A pneumatic gripper on a robot has two opposed slides, and each needs a part that carries a finger bar out to the work. From the slide's centre line: the slide's end is 24 mm across and 12 mm toward the work, with 3.5 mm corners and an M4 thread in its middle, and stands 3.5 mm out of the gripper's body when shut; the finger bar, 64 mm long and 7 thick, seats 23 mm toward the work and is held by two M3 screws 48 mm apart, on a line 2.5 mm beyond the slide's end; the gripper's mounting plate lies 19 mm the other way and must not be touched. The grip is up to 60 N, acting 56 mm from the centre line, and the jaw may not turn on its slide. With two to a gripper, 2,000 are made a year.

The jaw moves with each grip and carries little, so it is a flat plate of 6061-T6, milled from both faces.

A pocket of 24.1 x 12.1 mm, 1.5 deep, fits over the slide's end and stops the jaw from turning, so one M4 screw is enough. Its head sinks 4.2 mm, which leaves 2.3 mm of metal under it. The grip pries with 60 x 56 = 3,360 N mm; over half the slide's 12 mm height that is 560 N, and with the grip's own 60 N the screw carries 620 N.

The plate is 8 mm thick, because the finger bar's M3 threads enter its edge and keep 2.5 mm of metal on each side. It is 62 mm wide, to take the two threads 48 mm apart, and ends 18.5 mm behind the centre line, 0.5 short of the mounting plate.

CAD program (CadQuery, mm):

```python
"""Jaw."""

import math
import cadquery as cq

PITCH = {2.5: 0.45, 3: 0.5, 4: 0.7, 5: 0.8, 6: 1.0, 8: 1.25, 10: 1.5}
CLEAR = {2.5: 2.9, 3: 3.4, 4: 4.5, 5: 5.5, 6: 6.6, 8: 9, 10: 11}
TOOL_PLATE = 8
TOOL_HALF = 32
JAW = 8
JAW_END = 50
SLIDE = (24, 12)
SLIDE_Z = 27
JAW_POCKET = 1.5
BAR_SCREWS = ((28, 24), (28, -24))


def jaw_outline():
    width = 2 * (TOOL_HALF - 1)
    low, high = TOOL_PLATE + 0.5 - SLIDE_Z, JAW_END - SLIDE_Z
    return cq.Sketch().push([(0, (low + high) / 2)]).rect(width, high - low).reset().vertices().fillet(1)


def tapped_hole(d, depth):
    """A tapped hole down -Y from the origin: the thread, then the drill's run-out and its 140 degree point."""
    drill = d - PITCH[d]
    end = depth + 2 * PITCH[d]
    tip = drill / 2 * math.tan(math.radians(20))
    return (
        cq.Workplane("XY")
        .polyline([(0, 0), (d / 2, 0), (d / 2, -depth), (drill / 2, -depth), (drill / 2, -end), (0, -end - tip)])
        .close()
        .revolve(360, (0, 0, 0), (0, 1, 0))
    )


# The jaw lies about its slide's middle, with its outer face up.
jaw = cq.Workplane("XY").placeSketch(jaw_outline()).extrude(JAW)

# screw and its well
jaw = jaw.faces(">Z").workplane(origin=(0, 0, 0)).cboreHole(CLEAR[4], 8, 4.2)

# slide pocket
slide_pocket = (
    cq.Workplane("XY")
    .rect(SLIDE[0] + 0.1, SLIDE[1] + 0.1)
    .extrude(JAW_POCKET)
    .edges("|Z")
    .fillet(3.5)
)
jaw = jaw.cut(slide_pocket)

# finger bar screws
for _, v in BAR_SCREWS:
    jaw = jaw.cut(tapped_hole(3, 8).translate((v, JAW_END - SLIDE_Z, JAW / 2)))

result = jaw
```
